- Joins the forearm link of a motion capture rig to the fixed track in which an open gear ring turns round the wrist. It also holds that ring's sensor and end stop.
- Datum: the forearm's axis and the ring's underside; x outboard, z towards the elbow.
- Forearm link: 20 mm wide, outer face at x = 50, M3 threads at z = 31 and 43. Its round end stops at z = 26.5.
- Ring: 14 high, rim radius 46.5. Its top has a keyway 4.2 wide and 4 deep at radius 38.5.
- Track: 3 mm thick, top face at z = 11.1, held by M3 screws from below at x = 63.5, 6.5 either side of the middle. It reaches less than half way round the ring, so the end stop must also keep the ring from slipping out inboard.
- Sensor: 19 mm case, 9.525 mm bush, lug 7.75 from its axis. It stands at x = 76.5, with its gear below.
- Load: 2 N·m of twist against the stop.
- Left and right, four a year.

Three faces at different heights must keep their places to a few tenths, so they are milled in one piece of acetal rather than screwed together. The profile is cut from a 20 mm block, as wide as the forearm link, and the holes follow in two more set-ups.

- **Tab:** 6 mm thick, flat on the link's outer face, with two 3.4 mm holes.
- **Shelf:** 6 mm thick, its underside at z = 11.1 on the track. It runs out to 87.5 and has the sensor's 9.6 mm hole.
- **Toe:** reaches in over the ring with 0.4 mm of air, and holds a 4 mm dowel that runs in the keyway. The stop takes 2/0.0385 = 52 N. In a seat of 4 × 5.4 mm between its lead-ins, with the load 5.2 mm from its middle, that is 2 + 14 = 16 MPa.

Inside corners have a 6 mm radius, for a 12 mm cutter. The block is symmetrical about its mid-plane, so it suits either arm.

CAD program (build123d, mm):

```python
"""Wrist block. Its tab lies on the forearm link, its shelf carries track and sensor, and its toe holds the dowel that keeps the ring in the track.

It is drawn in profile: x is the brief's x, y is the brief's z, and z runs across the block's width from its mid-plane."""

import math
from collections import namedtuple
from build123d import *

LINK_T = 6
SHELL_T = 3
LEAD_IN = 0.3
CLEAR = {3: 3.4, 4: 4.5}
CORE = {3: 2.5, 4: 3.3}
FLANGE_T = 1
END_PLAY = 0.25
GAP = FLANGE_T + END_PLAY  # between the elbow's two links
DOWEL_D = 4
DOWEL_HOLE = 3.97
STOP_R = 10.5
MILL_R = 6
POT_HOLE = 9.6
POT_LUG_R, POT_LUG_HOLE = 7.75, 2.6
BRACKET_SCREWS = [(21, -5.5), (21, 5.5)]
MODULE = 1
GEAR_FACE = 6
TEETH = {"Wrist ring": 96, "Wrist wheel": 57, "Large wheel": 52, "Swing wheel": 52, "Middle wheel": 44, "Small wheel": 32, "Pinion": 20}
Pivot = namedtuple("Pivot", "low high sense dowel sensor gears stop stop_d", defaults=(0, None, STOP_R, DOWEL_D))
WRIST_TWIST = Pivot(-80, 80, 1, 0, 0, ("Wrist ring", "Wrist wheel"), 38.5)  # its sensor turns 135 of its 150 degrees each way
SLIDE_W = 20
FORE_CUFF_R = (35, 35)
WRIST_BORE_R = 34
WRIST_LIP_R = 46.5
WRIST_LIP = 2.8
TRACK_T = 3
TRACK_PLAY = 0.1
TRACK_SCREWS = [(63.5, -6.5), (63.5, 6.5)]
TOE_T = 6
WRIST_BLOCK_H = 48
WRIST_SCREWS = (31, 43)
FORE_AXIS = GAP + LINK_T + SHELL_T + FORE_CUFF_R[0]  # inboard of the elbow
SLIDE_X = FORE_AXIS - GAP + LINK_T
WRIST_FACE = GEAR_FACE + 2
TRACK_TOP = WRIST_FACE + TRACK_PLAY + TRACK_T
WRIST_H = TRACK_TOP + TRACK_PLAY + WRIST_LIP
TOE_Z = WRIST_H + 0.4


def polar(radius, angle, x=0, y=0):
    return x + radius * math.cos(math.radians(angle)), y + radius * math.sin(math.radians(angle))


def turned(points, angle):
    return [tuple(Vector(p).rotate(Axis.Z, angle))[:2] for p in points]


def centre_distance(axis):
    return MODULE * sum(TEETH[gear] for gear in axis.gears) / 2


def tangent(a, b):
    """The straight from one circle (x, y, r) to the next, and its heading. A circle of positive radius lies on its left."""
    dx, dy = b[0] - a[0], b[1] - a[1]
    heading = math.atan2(dy, dx) - math.asin(max(-1, min(1, round((b[2] - a[2]) / math.hypot(dx, dy), 9))))
    right = Vector(math.sin(heading), -math.cos(heading))
    return Vector(a[:2]) + right * a[2], Vector(b[:2]) + right * b[2], math.degrees(heading)


def turn_between(before, after, radius):
    return (after - before) % 360 if radius > 0 else -((before - after) % 360)


def outline(*circles):
    """The face inside a line drawn counterclockwise round circles (x, y, r); r is 0 at a sharp corner and negative in a hollow one."""
    runs = [tangent(a, b) for a, b in zip(circles, circles[1:] + circles[:1])]
    edges = []
    for (x, y, r), before, after in zip(circles, runs[-1:] + runs, runs):
        if r and (before[1] - after[0]).length > 1e-4:
            middle = polar(r, before[2] + turn_between(before[2], after[2], r) / 2 - 90, x, y)
            edges.append(Edge.make_three_point_arc(before[1], middle, after[0]))
        if (after[1] - after[0]).length > 1e-4:
            edges.append(Edge.make_line(after[0], after[1]))
    return Face(Wire(edges))


def plate(face, thick):
    extrude(face, thick / 2, dir=(0, 0, 1), both=True)


def edge_at(x, y, facing):
    """A plane on the edge of a plate; its x runs along the edge, counterclockwise."""
    return Plane((x, y, 0), (*polar(1, facing + 90), 0), (*polar(1, facing), 0))


def drilled(face, d, depth, *points, sunk=0):
    with Locations(face), Locations(*points):
        if sunk:
            CounterSinkHole(d / 2, sunk / 2, depth, 90)
        else:
            Hole(d / 2, depth)


def tapped(face, size, depth, *points, blind=False):
    drilled(face, size, depth, *points)
    if blind:
        drilled(face, CORE[size], depth + 2, *points)


def reamed(face, d, depth, *points, blind=False):
    """A reamed seat with a lead-in at each mouth."""
    drilled(face, d, depth, *points, sunk=d + 2 * LEAD_IN)
    if not blind:
        far = Plane(face.origin - face.z_dir * depth, face.x_dir, -face.z_dir)
        drilled(far, d, depth / 2, *[(x, -y) for x, y in points], sunk=d + 2 * LEAD_IN)


def sensor_holes(face, axis, thick):
    if axis.gears:
        drilled(face, POT_HOLE, thick, polar(centre_distance(axis), axis.sensor))
        drilled(face, POT_LUG_HOLE, thick, polar(centre_distance(axis) - POT_LUG_R, axis.sensor))
    else:
        tapped(face, 3, thick, *turned(BRACKET_SCREWS, axis.sensor))


outer, shelf, toe, sensor = SLIDE_X + LINK_T, TRACK_TOP + LINK_T, TOE_Z + TOE_T, centre_distance(WRIST_TWIST)
tip, end, r = WRIST_BORE_R + 1, sensor + 10, MILL_R
with BuildPart() as part:
    plate(outline(
        (end, TRACK_TOP + 1, 1), (end, shelf - 1, 1), (outer + r, shelf + r, -r), (outer - 1, WRIST_BLOCK_H - 1, 1), (SLIDE_X + 1, WRIST_BLOCK_H - 1, 1),
        (SLIDE_X - r, toe + r, -r), (tip, toe - 1, 1), (tip, TOE_Z + 1, 1), (WRIST_LIP_R, TOE_Z - r, -r), (WRIST_LIP_R + r + 1, TRACK_TOP + 1, 1)), SLIDE_W)
    drilled(edge_at(outer, 0, 0), CLEAR[3], LINK_T, *[(z, 0) for z in WRIST_SCREWS])
    reamed(edge_at(WRIST_TWIST.stop, TOE_Z, -90), DOWEL_HOLE, TOE_T, (0, 0))
    sensor_holes(edge_at(0, TRACK_TOP, -90), WRIST_TWIST, LINK_T)
    tapped(edge_at(0, TRACK_TOP, -90), 3, LINK_T, *TRACK_SCREWS)

result = part.part
```
